On the flanks of a sewer crawler, the water hose and the edge of the manhole can scrape along an anodised aluminium mount. A replaceable pad is wanted there to take the wear and spare the hose. The mount's flat face has two M4 threads, 8 mm deep, one 14 mm above and one 14 mm below the pad's centre. Around that centre the face is free for 18 mm to one side, 25 to the other, 46 down and 36 up, with two exceptions. On the wider side a raised boss begins 11 mm out and 16 down. On the narrower side an 11 mm counterbore, 16 out and 27.5 up, must stay open. Where the face ends on the narrower side lies a steel bracket 8 mm thick. The hexagon head of its M8 bolt, 33 out and 12 up, stands 13.3 mm off the face. On one flank the hose passes 17.5 mm off the face, with its middle 5.5 above the pad's centre. The place is wet and gritty. Make 80 a year, two for each robot.

It has to wear before the hose does, slide easily and not swell in water. Acetal does all three, where polyamide would take up water. At 80 a year I mill it from bar, as a mould would never pay.

The pad is 20 x 60 mm, which just passes between boss and counterbore. It is 10 thick, which leaves 7.5 mm to the hose at rest. Its outer edges have a 2 mm chamfer, so nothing catches on them as the hose drags across. The two M4 heads sit in counterbores 6 mm deep. That keeps 4 mm of plastic under each head and sinks the heads by 2 mm, which is the depth the pad may lose before metal shows. It is then time for a new one.

The pad can't spare the hose alone. The bracket's bolt head stands 3.3 mm prouder than the pad, so the hose meets steel first. A pad that stayed above that head through its 2 mm of wear would be 15.3 thick and leave the hose only 2.2. So I ask the bracket's designer for a countersunk M8 x 20 in its place, in a 90 degree countersink 18 mm wide. Its head is 5 mm deep, so it sinks flush in the 8 mm of steel, and the screw still reaches 12 mm into the mount. The same bracket serves both flanks, turned over, so half of them must be countersunk from the other face. The bracket's face, 8 mm up, then lies level with a pad that is due for change.

The model, in OpenSCAD:

```openscad
// Rub pad.

$fn = 96;

CLEAR = 4.5;
SINK = 8;
PAD_SCREW_Z = [184, 212];

width = 20;
length = 60;
height = 10;
corner_r = 3;
edge_chamfer = 2;
sunk = 6;
eps = 0.01;

module pad() {
    hull()
        for (x = [-1, 1], y = [-1, 1])
            translate([x * (width / 2 - corner_r), y * (length / 2 - corner_r), 0]) {
                cylinder(h = height - edge_chamfer, r = corner_r);
                translate([0, 0, height - edge_chamfer])
                    cylinder(h = edge_chamfer, r1 = corner_r, r2 = corner_r - edge_chamfer);
            }
}

// Screw hole going down from the origin, its head sunk below the face.
module counterbored(d, head_d, sunk, depth) {
    translate([0, 0, -depth - eps])
        cylinder(h = depth + 2 * eps, d = d);
    translate([0, 0, -sunk])
        cylinder(h = sunk + eps, d = head_d);
}

difference() {
    pad();
    for (z = PAD_SCREW_Z)
        translate([0, z - (PAD_SCREW_Z[0] + PAD_SCREW_Z[1]) / 2, height])
            counterbored(CLEAR, SINK, sunk, height);
}
```
